Cold refrigerant (R404A with ester oil) flows from a tee between two valves into a chiller's evaporator. This is the pipe between them. Positions in mm: x right, y back, z up, from the cabinet's datum.
- Tee socket: mouth at (-30, 502, 336), opening downwards.
- Evaporator socket: mouth at (5, 453, 311), opening towards -x.
- Both sockets have a 9.7 bore, take 8 of pipe and are torch brazed.
- A spring-clip temperature sensor for 9.5 pipe, its clip 4 wide and its body 14 long along the pipe, sits on a straight length next to the evaporator.
- 6 of foam goes round the pipe; the deck below is at z = 276.
- Up to 16 bar when the unit stands in a warm room; about -25 °C when running.
- 1,500 a year, all leak tight.

The sockets and the sensor call for 9.52 mm pipe. Soft copper brazes to both ends, and at -25 °C it stays tough. With a 0.7 mm wall, 16 bar gives 1.6 × 9.52 / 1.4 = 11 MPa.

One end points up, the other to the right, and they lie 49 mm apart from front to back. Three legs and two right-angle bends are the least that joins them. I bend both at 16 mm radius, so the CNC bender needs one tool.

The straight ends are 17 and 27 mm long. Each puts 8 mm into its socket. At the evaporator that leaves 19 mm of straight pipe outside, enough for the sensor's 14 mm body to lie flat. The pipe stays at least 30 mm above the deck, which leaves room for the foam.

The model, in build123d:

```python
"""Feed line."""

from build123d import *

Z = Vector(0, 0, 1)
CUT = Mode.SUBTRACT
BOTH = (-1, 1)
TUBE = 9.52
TUBE_WALL = 0.7
LAP = 8
TUBE_PITCH = 32
FEED_TEE = Vector(-30, 502, 350)
TEE_ARM = 14
EVAPORATOR = Vector(30, 433, 371)
EVAPORATOR_PORTS = (40, 120)
EVAPORATOR_STUB = 25
WATER_Y, GAS_Y = (EVAPORATOR.Y + s * EVAPORATOR_PORTS[0] / 2 for s in BOTH)
LOW_Z, HIGH_Z = (EVAPORATOR.Z + s * EVAPORATOR_PORTS[1] / 2 for s in BOTH)
GAS_X = EVAPORATOR.X - EVAPORATOR_STUB + LAP
BEND_R = TUBE_PITCH / 2
INTO_TEE = TEE_ARM - LAP
FEED_LINE = [FEED_TEE - Z * INTO_TEE, (FEED_TEE.X, FEED_TEE.Y, LOW_Z), (FEED_TEE.X, GAS_Y, LOW_Z), (GAS_X, GAS_Y, LOW_Z)]


def tube(path, d, bore):
    with BuildPart() as pipe:
        with BuildSketch(Plane(path @ 0, z_dir=path % 0)):
            Circle(d / 2)
            Circle(bore / 2, mode=CUT)
        sweep(path=path)
    return pipe.part


def route(points, r, short=0):
    """A centre line with rounded corners, which may stop short of its ends."""
    with BuildLine() as line:
        FilletPolyline(*points, radius=r) if len(points) > 2 else Line(*points)
    path = line.wire()
    return path.trim(short / path.length, 1 - short / path.length) if short else path


points = FEED_LINE
d = TUBE
r = BEND_R

result = tube(route(points, r), d, d - 2 * TUBE_WALL)
```
